- Cold refrigerant enters an evaporator through this part, which links a capillary outside an insulated air box to a coil tube inside.
- Datum: the mouth of the coil tube, which faces sideways. Its bore is 6.44 mm, and the joint is brazed 8 mm deep.
- The capillary is 2.2 mm outside and 0.6 mm inside. It arrives from the rear on an axis 45 mm sideways from the datum, at the same height, and is brazed in 8 mm deep.
- The box's rear wall lies 60 mm behind the coil tube's axis. It has a 9 mm hole on the capillary's axis and 10 mm of foam outside, with an 18 mm hole.
- The capillary is brazed on after box and foam are fitted. The flame must stay away from the foam.
- Pressure: up to 16 bar.
- Quantity: 400 a year.

The two tubes to be joined differ greatly: one has a 6.44 mm bore, the other is 2.2 mm outside. A copper tube of 6.35 mm with a 2 mm wall fits both without a reducer. Outside, it leaves about 0.04 mm all round in the coil tube. Inside, its 2.35 mm bore leaves 0.075 mm round the capillary. Both gaps draw in brazing metal. With a 0.75 mm wall, the gap round the capillary would be 1.3 mm, too wide to fill.

The bore still has 15 times the capillary's area, (2.35 / 0.6)², so the capillary remains the restriction. Pressure does not decide the wall: the stress is highest at the bore, 1.6 × (6.35² + 2.35²) / (6.35² − 2.35²) = 2.1 MPa, and even soft copper bears about 30 MPa before it yields.

One bend of 15 mm radius turns the tube from the coil towards the rear. The long leg passes the wall with 1.3 mm clearance and ends 60 mm behind it. That puts the second joint 50 mm outside the foam, where a torch can reach it.

The model, in OpenSCAD:

```openscad
// Inlet elbow. The datum, the coil tube's mouth, is not the origin: it lies at
// x = -TUBE_END, y = EVAP_Y, z = EVAP_IN (-120, 160.1, 327). The rear is towards -y, and z points up.

$fn = 96;

PANEL_T = 1.9;
WALL_Y = 200;
WALL_BACK = WALL_Y - PANEL_T;
AIR_Z = 402;
TUBE_D = 7.938;
LINE_D = 6.35;
TUBE_PITCH = 30;
TUBE_END = 120;
SOCKET = 8;
COIL_OFF = 38;
EVAP_Y = WALL_BACK - COIL_OFF;
SUCTION_X = -170;
STUB_Y = 40;
CAPILLARY_D = 2.2;
FEED_X = SUCTION_X + (TUBE_D + CAPILLARY_D) / 2;  // the capillary is soldered along the suction line
EVAP_IN = AIR_Z - 2.5 * TUBE_PITCH;

wall = 2;
radius = 15;  // bend radius
eps = 0.01;

// A bent rod along the centre line, with both ends lengthened by extra.
module swept(d, extra = 0) {
    bend_x = FEED_X + radius;
    bend_y = EVAP_Y - radius;
    start_x = SOCKET - TUBE_END;

    translate([bend_x - eps, EVAP_Y, EVAP_IN])
        rotate([0, 90, 0])
            cylinder(d = d, h = start_x - bend_x + eps + extra);

    translate([bend_x, bend_y, EVAP_IN])
        rotate([0, 0, 90])
            rotate_extrude(angle = 90)
                translate([radius, 0])
                    circle(d = d);

    translate([FEED_X, STUB_Y - extra, EVAP_IN])
        rotate([-90, 0, 0])
            cylinder(d = d, h = bend_y - STUB_Y + eps + extra);
}

difference() {
    swept(LINE_D);
    swept(LINE_D - 2 * wall, extra = 1);
}
```
